Four uprights carry the top of a cabinet on which a robot arm stands; this is one of them. It reaches from the floor plate to the underside of the deck, 650 mm higher, and both plates shut its ends. A 60 mm high cross beam meets its inner side directly under the deck. When the arm starts or stops turning, the top of each upright takes 700 N sideways and about 1.9 kN along its length. It may give no more than 0.2 mm sideways, since the arm's aim depends on it. The cabinet's rounded corner has room for a section up to 75 mm square. Yearly need: 200.

Stiffness settles the section. A 60 x 60 x 6 mm box tube in S235 has about 561,000 mm⁴ in either direction, which suits a load that comes from any side. Between the floor plate and the cross beam 590 mm are free. Held at both ends, the tube gives 700 x 590³ / (12 x 210,000 x 561,000) = 0.10 mm, half of what is allowed. The stress stays under 16 MPa.

It is sawn square to 650 mm, and its 60 mm width matches the cross beam, so their faces meet for welding.

The post is welded in and powder-coated with the whole frame. With both ends shut, air trapped inside would blow through the last weld and swell in the oven. One Ø6 hole at mid-height, through one wall only, lets it out. It faces into the cabinet.

The model, in CadQuery:

```python
"""Post."""

import cadquery as cq

DECK_Z = 812
FLOOR_Z = 152
FLOOR_T = 10
FLOOR_TOP = FLOOR_Z + FLOOR_T
BOX_TUBE, TUBE_WALL, TUBE_CORNER = 60, 6, 12
POST_LENGTH = DECK_Z - FLOOR_TOP


def rounded_bar(width, height, corner, length):
    return (
        cq.Workplane("XY")
        .rect(width, height)
        .extrude(length)
        .edges("|Z")
        .fillet(corner)
    )


def box_tube(width, height, length):
    bore = rounded_bar(width - 2 * TUBE_WALL, height - 2 * TUBE_WALL, TUBE_CORNER - TUBE_WALL, length)
    return rounded_bar(width, height, TUBE_CORNER, length).cut(bore)


# through the +X wall only
vent = cq.Workplane("YZ", origin=(0, 0, POST_LENGTH / 2)).circle(6 / 2).extrude(BOX_TUBE)

result = box_tube(BOX_TUBE, BOX_TUBE, POST_LENGTH).cut(vent)
```
